On a jack's hand pump, the handle's socket rocks on a pair of ears. Design the ear.

Datum: the plunger's pin, with the handle level and the hand's end at negative x. A second pin at x = 28 joins the ear to two links. Both pins are 6.9 mm. The socket is a 25.4 mm tube, its axis 26 mm above the pins, running from x = -18 to 52. It is welded to both ears, which stand 12.6 mm apart. The handle, a 20.6 mm tube, slides in from the hand's side and must be stopped at x = 54. At the top of the stroke, a 6.9 mm pin on the links must catch the ears from below, 28 mm past the second pin and 11.5 mm below the pin line.

At most, the plunger pushes up on the pair with 5.1 kN and the links pull down with 4.8 kN. 6,000 a year.

All the ear's jobs lie in one plane, so it is a flat laser-cut profile in 3.04 mm S355, tumbled, welded to the socket and coated.

The two 7.3 mm holes are 28 mm apart. Each ear takes half the plunger's force, about 2.5 kN, which bears on the pin at 121 MPa. Between the pins the ear bends with 2.4 kN x 28 mm = 67 Nm. It is 23 mm deep there, and the welded socket stiffens its upper edge.

That upper edge is straight, 15 mm above the pins, where the socket's round side meets the ears' inner faces.

Behind the socket the ear turns up into a horn at x = 54, high enough to overlap the lower part of the handle's end and stop it. The lower edge runs 8 mm below the pins and on to x = 62, so the links' stop pin meets a straight edge.

CAD program (OpenSCAD, mm):

```openscad
// Socket ear.

$fn = 96;

INCH = 25.4;
THIN = 3.04;
SLEEVE_D = INCH;
ARM = 28;
SOCKET_UP = 26;
SOCKET_BACK = 24;
EAR_GAP = 12.6;
EAR_R = 8;
EAR_TAIL = 28;
PIN_HOLE = 7.3;

eps = 0.01;

top = SOCKET_UP - sqrt(pow(SLEEVE_D, 2) - pow(EAR_GAP, 2)) / 2;
tail = ARM + EAR_TAIL + 6;
horn = ARM + SOCKET_BACK + 2;
corners = [
    [-EAR_R, -EAR_R, EAR_R],
    [tail, -EAR_R, 2],
    [tail, SOCKET_UP - 2, 4],
    [horn, SOCKET_UP - 2, 1.5],
    [horn, top, 1.5],
    [-EAR_R, top, 1.5]
];

function xy(c) = [c[0], c[1]];
function unit(v) = v / norm(v);

// Arc of radius r in the square corner p, between its neighbours a and b.
function corner_arc(a, p, b, r) =
    let (u = unit(a - p), v = unit(b - p), steps = $fn / 4)
    [for (i = [0 : steps])
        let (t = 90 * i / steps)
        p + r * (u * (1 - sin(t)) + v * (1 - cos(t)))];

// A plate from square corners [x, y, radius] and holes [x, y, d].
module flat(thickness, corners, holes) {
    n = len(corners);
    difference() {
        linear_extrude(thickness)
            polygon([
                for (i = [0 : n - 1])
                    each corner_arc(
                        xy(corners[(i + n - 1) % n]),
                        xy(corners[i]),
                        xy(corners[(i + 1) % n]),
                        corners[i][2])
            ]);
        for (h = holes)
            translate([h[0], h[1], -eps])
                cylinder(d = h[2], h = thickness + 2 * eps);
    }
}

flat(THIN, corners, [[0, 0, PIN_HOLE], [ARM, 0, PIN_HOLE]]);
```
